- Covers wheels and a lift along one quarter of a transport platform. Datum: platform centre and floor; x lengthwise, y outward.
- Fills x = 2 to 2,112 from the frame's side at y = 556 outward. Its top is level with the deck at 645 mm.
- Wheels reach y = 923 and rise to 600 mm.
- A lift head, 130 mm across, comes up at x = 1,262, y = 690. A sensor arm 44 mm wide goes with it, out to y = 860.
- Frame: M8 threads 600 mm high at x = 220, 700, 1,520, 1,900; support ribs 10 mm thick at x = 150, 860, 1,470, 2,000, rising to 622 mm at the frame and 642 mm further out.
- Carries a stop button for a 22.5 mm hole, facing the platform's end, and a light strip 254 mm long with M3 screws 234 mm apart, visible round the corner.
- 60 a year.

One sheet of 3 mm S235, laser cut and folded down at four edges, gives cover, stiffness and mounting faces together. The fifth edge, at the platform's middle, stays flat.

The outer rim is at y = 928 and only 32 mm deep. It ends at 613 mm, 13 mm above a fully raised wheel. The inner rim is 62 mm deep and lies on the frame, with four 9 mm holes for the M8 screws. Slots 14 mm wide let it straddle the ribs, which then support the top.

I cut the outer corner off at a slant. That edge is 276 mm long, so the light strip fits and shows from the end and the side. Its rim is 50 mm deep. The short end rim, 62 mm deep, takes the stop button.

The lift comes through a 170 mm hole with a 64 mm wide bay for the sensor arm, 10 mm clear on each side. Powder coat finishes it.

CAD program (FreeCAD, mm):

```python
"""Side panel right. x = 0 is the platform's centre; z = 0 is the panel's top, 645 above the floor; outward is -y."""

import FreeCAD as App
import Part
from FreeCAD import Vector
import math

CLEAR = {3: 3.2, 4: 4.5, 5: 5.5, 6: 6.6, 8: 9, 10: 11, 12: 13.5, 16: 17.5, 20: 22}
LIFT_X = 1262
LIFT_Y = 690
FRAME_X = 2112
FRAME_Y = 556
FRAME_TOP = 645
PLATE_T = 10
SENSOR_Y, SENSOR_ARM_W = -140, 44
PANEL_T, PANEL_Y, PANEL_CORNER_X, PANEL_CORNER_Y, PANEL_GAP = 3, 928, 2020, 668, 2
PANEL_RIM, PANEL_LAMP_RIM, PANEL_END_RIM = 32, 50, 62
PANEL_SCREWS, PANEL_SCREW_Z, PANEL_RIBS, LIFT_OPENING = (220, 700, 1520, 1900), 600, (150, 860, 1470, 2000), 170
RIB_NOTCH = 20
STOP_Y, STOP_Z, STOP_HOLE = 622, 608, 22.5  # IEC 60947-5-1 panel hole
LAMP_SCREWS = 234
LAMP_Z = 615


def shifted(points, amounts):
    """A closed chain of lines, each moved to its left by its own amount."""
    ways = [(b - a).normalize() for a, b in zip(points, points[1:] + points[:1])]
    lefts, moved = [Vector(-w.y, w.x, 0) * n for w, n in zip(ways, amounts)], []
    for k, point in enumerate(points):
        i, j = k - 1, k
        turn = ways[i].cross(ways[j]).z
        moved.append(point + lefts[i] + ways[i] * ((lefts[j] - lefts[i]).cross(ways[j]).z / turn))
    return moved


def bend_radius(thick):
    return thick if thick < 3 else 1.5 * thick


def strip(origin, out, thick, high):
    """Section of a bent sheet: from the flat at origin outward, then down to its full height."""
    inside = bend_radius(thick)
    back = inside + thick

    def at(x, depth):
        return origin + out * x + Vector(0, 0, -depth)

    def bend(radius):
        return at(radius * math.sqrt(0.5), back - radius * math.sqrt(0.5))

    return Part.Face(Part.Wire([
        Part.LineSegment(at(-1, 0), at(0, 0)).toShape(),
        Part.Arc(at(0, 0), bend(back), at(back, back)).toShape(),
        Part.LineSegment(at(back, back), at(back, high)).toShape(),
        Part.LineSegment(at(back, high), at(inside, high)).toShape(),
        Part.LineSegment(at(inside, high), at(inside, back)).toShape(),
        Part.Arc(at(inside, back), bend(inside), at(0, thick)).toShape(),
        Part.LineSegment(at(0, thick), at(-1, thick)).toShape(),
        Part.LineSegment(at(-1, thick), at(-1, 0)).toShape(),
    ]))


def pan(corners, rims, thick, relief=0):
    """A sheet on z = 0 with a rim bent down along each side that has a height; corners run anticlockwise."""
    points, back = [Vector(x, y, 0) for x, y in corners], bend_radius(thick) + thick
    inner = shifted(points, [back * bool(h) for h in rims])
    sheet = Part.Face(Part.makePolygon(inner + inner[:1])).extrude(Vector(0, 0, -thick))
    bent = []
    for a, b, high in zip(inner, inner[1:] + inner[:1], rims):
        if high:
            along = (b - a).normalize()
            section = strip(a + along * relief, Vector(along.y, -along.x, 0), thick, high)
            bent.append(section.extrude(along * ((b - a).Length - 2 * relief)))
    return sheet.multiFuse(bent).removeSplitter()


def hole(place, z_dir, radius, depth):
    """A cylinder that reaches depth to each side of its place."""
    return Part.makeCylinder(radius, 2 * depth, place - z_dir * depth, z_dir)


PANEL_CORNERS = [(PANEL_GAP, -FRAME_Y), (PANEL_GAP, -PANEL_Y), (PANEL_CORNER_X, -PANEL_Y), (FRAME_X, -PANEL_CORNER_Y), (FRAME_X, -FRAME_Y)]

rims = [0, PANEL_RIM, PANEL_LAMP_RIM, PANEL_END_RIM, PANEL_END_RIM]
part = pan(PANEL_CORNERS, rims, PANEL_T, 1)

opening = Part.makeCylinder(LIFT_OPENING / 2, 3 * PANEL_T, Vector(LIFT_X, -LIFT_Y, -2 * PANEL_T))
# room for the load sensor
width, length = SENSOR_ARM_W + 20, 30 - SENSOR_Y
room = Part.makeBox(width, length, 3 * PANEL_T,
                    Vector(LIFT_X - width / 2, -LIFT_Y + SENSOR_Y / 2 - 25 - length / 2, -2 * PANEL_T))
room = room.makeFillet(12, [e for e in room.Edges if e.BoundBox.ZLength > 2 * PANEL_T])
part = part.cut(opening.fuse(room))

cuts = [hole(Vector(x, -FRAME_Y, PANEL_SCREW_Z - FRAME_TOP), Vector(0, -1, 0), CLEAR[8] / 2, 2 * PANEL_T) for x in PANEL_SCREWS]
for x in PANEL_RIBS:  # the inner rim straddles the ribs
    cuts.append(Part.makeBox(PLATE_T + 4, 4 * PANEL_T, PANEL_END_RIM,
                             Vector(x - (PLATE_T + 4) / 2, -FRAME_Y - 2 * PANEL_T, -RIB_NOTCH - PANEL_END_RIM)))
cuts.append(hole(Vector(FRAME_X, -STOP_Y, STOP_Z - FRAME_TOP), Vector(1, 0, 0), STOP_HOLE / 2, 2 * PANEL_T))

# The middle of the panel's slanted rim
a, b = (Vector(x, y, LAMP_Z - FRAME_TOP) for x, y in PANEL_CORNERS[2:4])
along = (b - a).normalize()
out = Vector(along.y, -along.x, 0)
lamp = (a + b) * 0.5
cuts.append(hole(lamp, out, 8 / 2 + 0.5, 2 * PANEL_T))
for s in (-1, 1):
    cuts.append(hole(lamp + along * (s * LAMP_SCREWS / 2), out, 3 / 2, 2 * PANEL_T))

result = part.cut(cuts).removeSplitter()
Part.show(result)
```
